A wall is needed between a robot's petrol engine and its camera bay, against noise, heat and fumes. Heights are from the path floor, widths from the machine's middle.

- It lies against the rear faces of two cross tubes, with M6 threads at 0 and 650 either side, at heights 635.4 and 1,384.6. The tubes are welded separately and may be 3 mm out.
- The posts' inner faces are at 844.6; from 1,262 up they lean in, to 776.8 under the upper cross tube. Roof rails start at the wall's plane; their inner faces are at 749.6 and their undersides at 1,359.2. The roof is at 1,410 and the bay's floor at 610.
- A fuel tank of 280 diameter passes through, 400 to the right at 1,145.
- A 2.1 kg fan, bore 250, sits 430 to the left at 1,160, with four M5 screws on a 240 square. It blows from the camera bay toward the engine.
- Open cable grommets, 74 mm inside, for 80 mm holes sit 715 either side at 1,000.
- Sound-absorbing foam is glued to the front.

Thirty a year, in damp air.

With a petrol engine on one side, I want a wall that stays whole in a fire, and weight helps against noise. That speaks for steel rather than aluminium. Sheet that is already galvanised needs no coating afterwards, and 1.52 mm carries the fan.

The wall is flat and laser-cut in one go. It is 1,681 mm wide and 790 high, and keeps 4 to 5 mm from posts, rails, floor and roof, but up to 35 mm from the posts where they lean in. The upper corners slope in and then step up between the roof rails, which would otherwise run into the sheet.

The tank's hole is 292 mm, so the tank has 6 mm all round and cannot rub; that gap passes some noise. The fan's hole is 250 mm, its own bore.

As drawn, the wall does not keep fumes out of the camera bay: 4 mm stays open along each post, up to 35 mm beside the sloping corners and 6 mm round the tank, and the grommets are open. So is the fan's hole whenever the fan stands still. Before it is made, the outline needs one more corner, 776 either side at 1,354, so that its slope follows the posts; aluminium tape 50 mm wide then closes the joints to posts and rails, and soft petrol-proof foam, 10 mm thick round the tank, closes that gap and the grommets. The fan's hole needs a shutter on the engine's side, with flaps that the fan blows open and that fall shut when it stops.

The cross tubes are welded and never quite in place. The six screw holes are therefore 13 mm for M6, which lets each screw sit 3 mm off in any direction under a wide, thick washer.

The model, in FreeCAD:

```python
"""Bulkhead.

x runs from the machine's middle to its left, y to the rear, z up from the path floor. The wall's front face lies at y = -899.6.
"""

import FreeCAD as App
import Part
from FreeCAD import Vector

Y = Vector(0, 1, 0)
THIN = 1.52
CLEAR = {3: 3.4, 4: 4.5, 5: 5.5, 6: 6.6, 8: 9, 10: 11, 12: 13.5, 14: 15.5}
OVERSIZE = {5: 12, 6: 13, 12: 18}  # where a piece spans two members of the welded frame: each screw floats 3 every way, under a wide washer
WAIST_Z = 610


def drills(places, d, depth, above=0):
    """Drill bodies, to be cut from a piece."""
    return [Part.makeCylinder(d / 2, depth + above, p - Y * depth, Y) for p in places]


def bores(places, d):
    """Holes through the sheet that lies under each place."""
    return drills(places, d, 14, 2)


TUBE = 50.8
HALF = TUBE / 2
FRAME_X = 870
RAIL_X = 775
KNEE_Z = 1270
SILL_LOW = WAIST_Z
SILL_Z = SILL_LOW + HALF
ROOF_Z = 1410
TOP_Z = ROOF_Z - HALF
FRONT_PORTAL = -925
INSIDE_X = FRAME_X - HALF
BULKHEAD_Y = FRONT_PORTAL + HALF
BULKHEAD_SCREWS = [Vector(x, BULKHEAD_Y + THIN, z) for x in (-650, 0, 650) for z in (SILL_Z, TOP_Z)]
TANK_AT = (-400, 1145)
TANK_D = 280
WAY_X, WAY_Z, WAY_D = 715, 1000, 80  # the grommets' holes, one either side
BAY_FAN = Vector(430, BULKHEAD_Y + THIN, 1160)
BAY_FAN_D = 250
BAY_FAN_HOLES = [BAY_FAN + Vector(x, 0, z) for x in (-120, 120) for z in (-120, 120)]


def upright_sheet(half_outline, y, t, way):
    outline = half_outline + [(-x, z) for x, z in half_outline[::-1]]
    points = [Vector(x, y, z) for x, z in outline]
    sheet = Part.Face(Part.makePolygon(points + points[:1])).extrude(Y * t)
    holes = []
    for (x, z), d in (((WAY_X, WAY_Z), way), ((-WAY_X, WAY_Z), way), (TANK_AT, TANK_D + 12)):
        holes += bores([Vector(x, y + t, z)], d)
    return sheet.cut(holes)


side, rail = INSIDE_X - 4, RAIL_X - HALF - 4
wall = upright_sheet([(side, SILL_LOW + 5), (side, KNEE_Z), (rail, TOP_Z - HALF - 5), (rail, ROOF_Z - 5)], BULKHEAD_Y, THIN, WAY_D)
wall = wall.cut(bores(BULKHEAD_SCREWS, OVERSIZE[6]) + bores([BAY_FAN], BAY_FAN_D) + bores(BAY_FAN_HOLES, CLEAR[5]))

result = wall
Part.show(result)
```
